The rear of a small air cylinder has to be closed airtight, and opened again for service. The closing piece rests against a shoulder, the datum, in a 19 mm bore. Behind it stands a 20 mm circlip, whose groove starts 5.9 mm back. Ahead of the shoulder the bore is 17.2 mm wide, and air enters through a 3 mm side hole centred 2.5 mm ahead. The returning piston has a 12 mm boss and must come to rest 1.4 mm ahead of the shoulder, with air still able to pass around it. Pressure is up to 0.6 MPa. Each gripper has one such cylinder, and 300 are built a year.

The cap has to hold 0.6 × π × 19²/4 = 170 N, which the circlip takes. A solid disc, turned from 6061-T6 bar, is ample. It is 18.95 mm across and 5.9 mm long, so it fills the space between shoulder and circlip groove.

A groove round its middle has a 16 mm root and is 2.15 mm wide. It takes an O-ring of 1.8 mm cord in a 1.5 mm gap, a squeeze of about 17%, which suits a seal that doesn't slide.

On the front a nose of 10 mm diameter stands out 1.4 mm and stops the piston. It is narrower than the piston's boss and leaves 3.6 mm all round for the incoming air. The front edge is chamfered to enter the bore.

For service a screw draws the cap by a blind M3 thread in the middle of the rear face, 4 mm deep in a 2.5 mm hole drilled 5.2 mm deep. A smooth face would leave nothing to pull on, as it lies inside the bore, and the O-ring can still hold the cap when the circlip is off. Blowing it out with compressed air could hurt someone. With the nose the cap is 7.3 mm thick there, which leaves 1.3 mm ahead of the drill's point.

The piston's return spring presses on the cap with 26 N. So the air is first shut off and let out of the cylinder, as trapped pressure would shoot the cap out. Then the screw goes in; by it the cap is held in while the circlip comes off, and then let out slowly.

The model, in FreeCAD:

```python
"""End cap."""

import math
import FreeCAD as App
import Part
from FreeCAD import Vector

PIN_LEAD = 0.3
COAT_ROOM = 0.03  # by which hard anodising closes a bore
CAP_BORE, CAP_SEAT, CAP_D, CAP_L, CAP_NOSE_D = 19 + COAT_ROOM, 131.5, 18.95, 5.9, 10
JAW_X = 8
JAW_OPEN = 9
TAIL_PIN = (12.5, 28.5)
TOGGLE_L = 22
CROSS_X = 4
CROSS_BACK = 12
PUSH_L = 55
PLUG_L = 9.5
PLUG_BOSS = 5
CAP_SEAL = (16, 1.8)
SMALL_GROOVE = 2.15
DRAW_THREAD, DRAW_DEPTH = 3, 4  # blind M3 thread for a screw that draws the cap
DRAW_DRILL, DRAW_DRILL_DEPTH = 2.5, 5.2
POINT = 0.3  # height of a 118 degree drill point, in diameters


def toggle(swing):
    """The joint between a gripper jaw and its link, and how far behind the jaws' pivots the links meet the crosshead on the piston's rod, when the jaws have shut by swing degrees. The piston's resting place follows from it."""
    turn = App.Rotation(Vector(0, 0, 1), JAW_OPEN - swing)
    tail = Vector(JAW_X, 0, 0) + turn.multVec(Vector(*TAIL_PIN, 0))
    return tail, tail.y + math.sqrt(TOGGLE_L**2 - (tail.x - CROSS_X) ** 2)


CROSS_Y = toggle(0)[1]
PLUG_Y = CROSS_Y + CROSS_BACK + PUSH_L
CAP_NOSE = CAP_SEAT - (PLUG_Y + PLUG_L + PLUG_BOSS)


def section(points):
    """Half a section through the z axis, from points (radius, z)."""
    return Part.Face(Part.makePolygon([Vector(r, 0, z) for r, z in points + points[:1]]))


def turned(points):
    """The solid that a half section sweeps about the z axis."""
    return section(points).revolve(Vector(0, 0, 0), Vector(0, 0, 1), 360)


def groove(d, width, z, far):
    """A ring groove between the diameters d and far, about the height z."""
    return turned([(d / 2, z - width / 2), (far / 2, z - width / 2), (far / 2, z + width / 2), (d / 2, z + width / 2)])


def end_cap_outline():
    r, edge = CAP_D / 2, PIN_LEAD
    return [(CAP_NOSE_D / 2, -CAP_NOSE), (CAP_NOSE_D / 2, 0), (r - edge, 0), (r, edge), (r, CAP_L)]


def draw_thread_outline():
    """The drawing thread and its drilled hole, from the drill's point to the rear face."""
    r, drill, end, floor = DRAW_THREAD / 2, DRAW_DRILL / 2, CAP_L - DRAW_DEPTH, CAP_L - DRAW_DRILL_DEPTH
    return [(0, floor - POINT * DRAW_DRILL), (drill, floor), (drill, end), (r, end), (r, CAP_L), (0, CAP_L)]


cap = turned([(0, -CAP_NOSE), *end_cap_outline(), (0, CAP_L)])
cap = cap.cut(groove(CAP_SEAL[0], SMALL_GROOVE, CAP_L / 2, CAP_BORE))
cap = cap.cut(turned(draw_thread_outline()))

result = cap
Part.show(result)
```
